Garden shears have a steel handle core with a soft yellow PVC layer moulded on it. This part is the dark outer layer that the hand holds.

Positions run along the handle from the start of its straight part:
- The yellow layer starts at 0.5 mm and is 10.8 mm wide and 13.5 mm high, with a rounded section.
- It runs straight to 74.5 mm, bends 38° toward the other handle at a centre-line radius of 9 mm, goes on for 5.5 mm and ends round.
- At least 5 mm of yellow must stay visible at the front.
- The finished grip may be up to 15 mm wide and 18 mm high.
- The hand squeezes with up to 300 N and also pulls along the handle. The cover must not slip or peel.
- Rain, soil, sap and oil.
- Two per tool, 200,000 a year.

A loose sleeve could turn or creep off, so this layer is moulded in place over the yellow one. Soft PVC suits the hand and bonds to the PVC beneath it.

The wall is 1.35 mm, which makes the grip 13.5 mm wide and 16.2 mm high, inside the limits. The cover starts at 7 mm and leaves a yellow collar of 6.5 mm.

Over its first 10 mm the wall thins by 0.35 mm toward the mouth, to 1 mm, and the outer rim is rounded by 0.8 mm. This gives the fingers a lower edge to catch on. From there on the wall is even, which helps the mould to fill evenly. The gate sits about halfway along.

The cover follows the 38° bend and closes round the end. The bend locks it against a pull along the handle, so it doesn't rely on the bond alone.

The part in FreeCAD (millimetres):

```python
"""Grip cover."""

import math

import FreeCAD as App
import Part
from FreeCAD import Vector

TANG_STRAIGHT = 74.5
TANG_BEND_R, TANG_BEND, TANG_TAIL = 9, 38, 5.5
TANG_SECTION = (7.8, 10.5, 0.62, 0.62)
LINER_FROM, LINER_WALL, COVER_FROM, COVER_WALL = 0.5, 1.5, 7, 1.35
LEAD, LEAD_L = 0.35, 10  # the cover thins toward its mouth


def across(face, point, heading):
    """The section set upright at a point, square to a heading; its y points to the left."""
    return face.rotated(Vector(0, 0, 0), Vector(0, 0, 1), heading).translated(point)


def section(width, height, outside, inside=None):
    """A rounded section, or only its outer half if no inside is given."""
    a, b = width / 2, height / 2
    poles = [
        (0, -b), (outside * a, -b), (a, -outside * b),
        (a, outside * b), (outside * a, b),
    ]
    knots = [0, outside, 2 * outside]
    if inside is None:
        poles += [(0, b)]
    else:
        poles += [
            (-inside * a, b), (-a, inside * b),
            (-a, -inside * b), (-inside * a, -b), (0, -b),
        ]
        knots += [2 * outside + inside, 2 * outside + 2 * inside]
    mults = [4] + [2] * (len(knots) - 2) + [4]

    # one smooth edge all round, so that each stretch of the handle has one face
    curve = Part.BSplineCurve()
    curve.buildFromPolesMultsKnots([Vector(0, y, z) for y, z in poles], mults, knots, False, 3)
    edges = [curve.toShape()]
    if inside is None:
        edges.append(Part.LineSegment(Vector(0, 0, b), Vector(0, 0, -b)).toShape())
    return Part.Face(Part.Wire(edges))


def handle(start, wall, lead=0):
    """Along x: the outside of a layer of that wall on the tang with its bent, round end."""
    width, height, outside, inside = TANG_SECTION
    mouth, shape = [
        section(width + 2 * w, height + 2 * w, outside, inside) for w in (wall - lead, wall)
    ]
    half = section(width + 2 * wall, height + 2 * wall, outside)

    turn = math.radians(TANG_BEND)
    down = Vector(0, 0, -1)
    bend = Vector(TANG_STRAIGHT, -TANG_BEND_R, 0)
    knee = across(shape, Vector(TANG_STRAIGHT, 0, 0), 0)
    tail = bend + Vector(TANG_BEND_R * math.sin(turn), TANG_BEND_R * math.cos(turn), 0)
    tail_run = Vector(TANG_TAIL * math.cos(turn), -TANG_TAIL * math.sin(turn), 0)
    end = tail + tail_run

    straight = Part.makeLoft(
        [
            across(mouth, Vector(start, 0, 0), 0).OuterWire,
            across(shape, Vector(start + LEAD_L, 0, 0), 0).OuterWire,
            knee.OuterWire,
        ],
        True,
        True,
    )
    mouth_face = min(straight.Faces, key=lambda face: face.CenterOfMass.x)
    return (
        straight.makeFillet(0.8, mouth_face.Edges)
        .fuse(knee.revolve(bend, down, TANG_BEND))
        .fuse(across(shape, tail, -TANG_BEND).extrude(tail_run))
        .fuse(across(half, end, -TANG_BEND).revolve(end, down, 180))
    )


def liner_body():
    return handle(LINER_FROM, LINER_WALL)


def cover_body():
    return handle(COVER_FROM, LINER_WALL + COVER_WALL, LEAD)


result = cover_body().cut(liner_body())
Part.show(result)
```
